- One of two identical halves that join face to face round a pair of toothed hubs and pass 8,400 N m between them.
- All positions run from the joint face; a 0.25 mm share of gasket lies in front of it.
- Hub teeth: 84, module 2, 20°, crowned, already thinned for backlash. Tips on a 172 mm sphere centred at 27.75 mm; teeth from 12.75 to 42.75 mm.
- Beyond its teeth the hub is a plain 160 mm barrel.
- The hub tilts 1.5° and must slide 2 mm outward, then be stopped.
- Seal on the barrel: O-ring 159.3 x 5.7.
- Joint: 18 bolts with 6.5 mm ground shanks and 10 mm heads, on a 202 mm circle.
- Grease is renewed through an M8 x 1 taper plug, reachable with the joint closed. The two halves' plugs must end up opposite each other.
- Turns inside a 240 mm circle, in dust, at up to 80 °C.
- 2,400 a year.

The hub has to be sealed and stopped at one end only, so this is a ring with an inward lip at the outer end and a flange at the joint. It is die-forged in 42CrMo4 and turned.

The straight teeth run from 14 to 41.5 mm, centred on the hub's sphere, with roots on 172.2 mm to ride on its tips. The lip blocks a pull broach, so a pinion cutter shapes them and runs out into a 5.5 mm relief. Nitriding hardens them without pulling the thin ring out of round.

The lip face at 47 mm stops the hub after 4.25 mm with the shafts in line. At 1.5° of tilt the hub's tooth ends swing 2.2 mm nearer to it, which leaves about 2.05 mm for the 2 mm asked. A lip face at 45.5 mm would leave only about 0.55 mm. The lip's 162.4 mm bore leaves 1.2 mm round the barrel; tilt and play use about 0.9. The O-ring groove starts 2.5 mm behind the stop and squeezes the cord by 19%.

The 185 mm body clears the bolt heads by 3.5 mm. The 11.5 mm flange holds the grease port in its rim, between two bolts, with 1.75 mm of metal on either side of the thread. A mark a quarter turn away pairs the halves.

CAD program (build123d, mm):

```python
"""Sleeve."""

from math import acos, cos, pi, radians, sin, tan
from build123d import *

MODULE = 2
TEETH = 84
PRESSURE_ANGLE = 20
PITCH_R = MODULE * TEETH / 2
TIP_R = PITCH_R + MODULE  # a sphere, on which the sleeve centres
TOOTH_CHAMFER = 1
EDGE = 0.5
SLEEVE_D = 185
SLEEVE_L = 58.5
SLEEVE_ROUND = 2
FLANGE_D = 215
FLANGE_T = 11.5
FLANGE_FILLET = 1
RECESS_D = 181  # spreads the grease round the joint
RECESS_L = 3
RELIEF_D = 174  # grease room and cutter run-out at both ends of the teeth
STEP_FILLET = 0.6
RING_Z0, RING_Z1 = 14, 41.5
RING_TIP_R = PITCH_R - 0.75 * MODULE
RING_ROOT_R = TIP_R + 0.1  # the hub swells by 0.02 of this on its shaft
LIP_Z = 47  # leaves the hub 2 mm of slide at full tilt
LIP_D = 162.4  # clears the barrel at full tilt
STOP_WALL = 2.5  # between the hub's tooth ends and the O-ring
GROOVE_D = 169.2
GROOVE_W = 7.6
GROOVE_EDGE = 0.3
GROOVE_Z0 = LIP_Z + STOP_WALL
GROOVE_Z, GROOVE_Z1 = GROOVE_Z0 + GROOVE_W / 2, GROOVE_Z0 + GROOVE_W
BOLTS = 18
BOLT_CIRCLE = 202
BOLT_HOLE = 6.5  # H7, reamed through both sleeves together
MARK_D, MARK_DEPTH, MARK_ANGLE = 2, 0.3, 180  # match marks: side by side, they pair the holes and set the ports opposite
HOLE_MOUTH = 7.1  # clears the fillet under the head
PORT_ANGLE = 90  # the two ports lie opposite each other
PLUG_D = 8
PLUG_PITCH = 1
PORT_THREAD_L, PORT_DRILL_L = 10.5, 13
PASSAGE_D, PASSAGE_L = 4, 24
PORT_Z = FLANGE_T / 2


def polar(r, angle):
    return r * cos(angle), r * sin(angle)


def corners(sketch, *points):
    return [sketch.vertices().sort_by_distance(point)[0] for point in points]


def half_tooth(r, thinned=0):
    """Half the angle, in radians, that an involute tooth spans at radius r."""
    alpha = radians(PRESSURE_ANGLE)
    at_r = acos(PITCH_R * cos(alpha) / r)
    return (pi * MODULE / 2 - thinned) / (2 * PITCH_R) + tan(alpha) - alpha - tan(at_r) + at_r


def between_flanks(flank):
    """The face between a flank, given by three points, and its mirror image."""
    other = [(x, -y) for x, y in flank]
    with BuildSketch(mode=Mode.PRIVATE) as space:
        with BuildLine():
            ThreePointArc(flank)
            Line(flank[2], other[2])
            ThreePointArc(other[::-1])
            Line(other[0], flank[0])
        make_face()
    return space.sketch


def rim_plane(angle):
    """In the middle of the flange's rim, facing outward."""
    return Plane(origin=(*polar(FLANGE_D / 2, radians(angle)), PORT_Z), x_dir=(0, 0, 1), z_dir=(*polar(1, radians(angle)), 0))


flank = [polar(r, half_tooth(r)) for r in (RING_TIP_R - EDGE, PITCH_R, RING_ROOT_R)]
with BuildPart() as sleeve:
    with BuildSketch(Plane.XZ) as section:
        Polygon((RECESS_D / 2, 0), (FLANGE_D / 2, 0), (FLANGE_D / 2, FLANGE_T), (SLEEVE_D / 2, FLANGE_T),
                (SLEEVE_D / 2, SLEEVE_L), (LIP_D / 2, SLEEVE_L), (LIP_D / 2, LIP_Z), (RELIEF_D / 2, LIP_Z),
                (RELIEF_D / 2, RING_Z1), (RING_TIP_R, RING_Z1), (RING_TIP_R, RING_Z0 + TOOTH_CHAMFER),
                (RING_TIP_R + TOOTH_CHAMFER, RING_Z0), (RELIEF_D / 2, RING_Z0), (RELIEF_D / 2, RECESS_L),
                (RECESS_D / 2, RECESS_L), align=None)
        with Locations((0, GROOVE_Z)):
            Rectangle(GROOVE_D, GROOVE_W, mode=Mode.SUBTRACT)
        fillet(corners(section, (SLEEVE_D / 2, FLANGE_T)), FLANGE_FILLET)
        fillet(corners(section, (SLEEVE_D / 2, SLEEVE_L)), SLEEVE_ROUND)
        fillet(corners(section, (RECESS_D / 2, RECESS_L), (RELIEF_D / 2, RING_Z0), (RELIEF_D / 2, RING_Z1), (RELIEF_D / 2, LIP_Z),
                       (GROOVE_D / 2, GROOVE_Z0), (GROOVE_D / 2, GROOVE_Z1)), STEP_FILLET)
        fillet(corners(section, (LIP_D / 2, LIP_Z), (LIP_D / 2, GROOVE_Z0), (LIP_D / 2, GROOVE_Z1)), GROOVE_EDGE)
        chamfer(corners(section, (FLANGE_D / 2, 0), (FLANGE_D / 2, FLANGE_T), (LIP_D / 2, SLEEVE_L)), EDGE)
    revolve()
    with BuildSketch(Plane.XY.offset(RING_Z0)):
        with PolarLocations(0, TEETH):
            add(between_flanks(flank))
    extrude(amount=RING_Z1 - RING_Z0, mode=Mode.SUBTRACT)
    with Locations((0, 0, FLANGE_T)), PolarLocations(BOLT_CIRCLE / 2, BOLTS):
        CounterSinkHole(BOLT_HOLE / 2, HOLE_MOUTH / 2, counter_sink_angle=90)
    with Locations(rim_plane(PORT_ANGLE)):
        for d, depth in ((PLUG_D, PORT_THREAD_L), (PLUG_D - PLUG_PITCH, PORT_DRILL_L), (PASSAGE_D, PASSAGE_L)):
            Hole(d / 2, depth)
    with Locations(rim_plane(MARK_ANGLE)):
        Hole(MARK_D / 2, MARK_DEPTH)

result = sleeve.part
```
